An optical sensor watches the edge of a moving web. The operator slides it by hand to suit the web's width and locks it there. This part is the rail it runs on.

- It bridges two side plates, each 60 mm thick, with 1530 mm between their inner faces.
- Each plate has an M8 thread in the middle of its edge, 795 mm either side of the machine's middle.
- The sensor's slider is made to suit the rail. With its sensor and lead it weighs about 1 kg, and it must not turn on the rail.
- The sensor must reach nearly the whole width between the plates.
- Sag: less than 1 mm.
- Settings must be repeatable by eye to a few millimetres, read on the face that lies against the plates.
- 40 are needed a year.

A round rail would need a key to stop the slider turning; a square one does it by shape. Bright C45 bar, 25 mm square, comes straight and true enough to slide on, so its faces stay as supplied. It is sawn to 1650 mm, which is flush with the plates' outer faces.

Over 1530 mm it sags 0.5 mm by its own weight, and 10 N in the middle adds 10 × 1530³ / (48 × 210,000 × 32,550) = 0.11 mm.

A 9 mm hole at each end, 795 mm from the middle, takes an M8 screw.

The scale is cut into the bar, so it cannot peel or shift: 141 lines at a pitch of 10 mm, 1 mm wide and 0.3 mm deep. They run down from the top edge by 7 mm, and every fifth by 12 mm, so that places can be counted quickly.

CAD program (CadQuery, mm):

```python
"""Sensor rule."""

import cadquery as cq

SIDES = (-1, 1)
CLEAR = {3: 3.2, 4: 4.5, 5: 5.5, 6: 6.6, 8: 9, 10: 11, 12: 13.5, 16: 17.5, 20: 22}  # clearance holes


def row_of(count, pitch, middle=0):
    return [middle + (k - (count - 1) / 2) * pitch for k in range(count)]


BAY = 765  # middle to the side plates' inner faces
PLATE_T = 60
OUT = BAY + PLATE_T
RULE = 25
RULE_TICK = (1, 0.3)
RULE_TICKS = [(x, 7 if k % 5 else 12) for k, x in enumerate(row_of(141, 10))]  # place and length


def make_sensor_rule():
    width, depth = RULE_TICK
    rule = (
        cq.Workplane("XY")
        .box(2 * OUT, RULE, RULE)
        .faces("<Y")
        .workplane()
        .pushPoints([(s * (BAY + PLATE_T / 2), 0) for s in SIDES])
        .hole(CLEAR[8])
    )
    for length in {length for _, length in RULE_TICKS}:
        ticks = (
            cq.Workplane("XZ", origin=(0, -RULE / 2, 0))
            .pushPoints([(x, RULE / 2) for x, long in RULE_TICKS if long == length])
            .slot2D(2 * length, width, 90)
            .extrude(-depth)
        )
        rule = rule.cut(ticks)
    return rule


result = make_sensor_rule()
```
